A small flying toy steers by a motion sensor soldered to its circuit board, and the motors shake that board at 300 to 400 Hz. I want something that calms the board just behind the sensor.

Take as datum the point on the board's bare upper face that lies midway across its 29 mm width, 16.3 mm from its front edge and 18.4 mm from its rear edge. The sensor is on the other side at that point. Above it the housing has a ring, 10 mm outside and 8 mm inside diameter, whose flat end stands 1.4 mm from the board. The free area round the datum is 20 x 20 mm. The board is screwed down elsewhere and must not be bent by a hard push here.

The part has to stay put while the board is handled and turned over before the housing closes. 100,000 a year, very cheap, placed by hand in one move.

A rigid spacer would pass the housing's shake on and could bend the board, so I use soft foam. It is 2 mm thick in a 1.4 mm gap, so the ring squeezes it by 0.6 mm, or 30%. That keeps it in contact across small errors in height without a hard push.

The pad is 12 mm square, which leaves 1 mm round the 10 mm ring for careless placing. The corners are rounded to 1 mm so that they do not lift easily.

It is die cut from self-adhesive foam strip with a steel-rule die, the cheapest way to make a flat soft piece. The adhesive holds it to the board while the board is turned over. How much it calms the sensor is to be tested in flight.

The model, in build123d:

```python
"""Board pad."""

from build123d import *

WALL = 1                        # corner radius
PAD_SIZE, PAD_T = 12, 2         # foam that damps the board over the inertial sensor

with BuildPart() as part:
    with BuildSketch():
        RectangleRounded(PAD_SIZE, PAD_SIZE, WALL)
    extrude(amount=PAD_T)

result = part.part
```
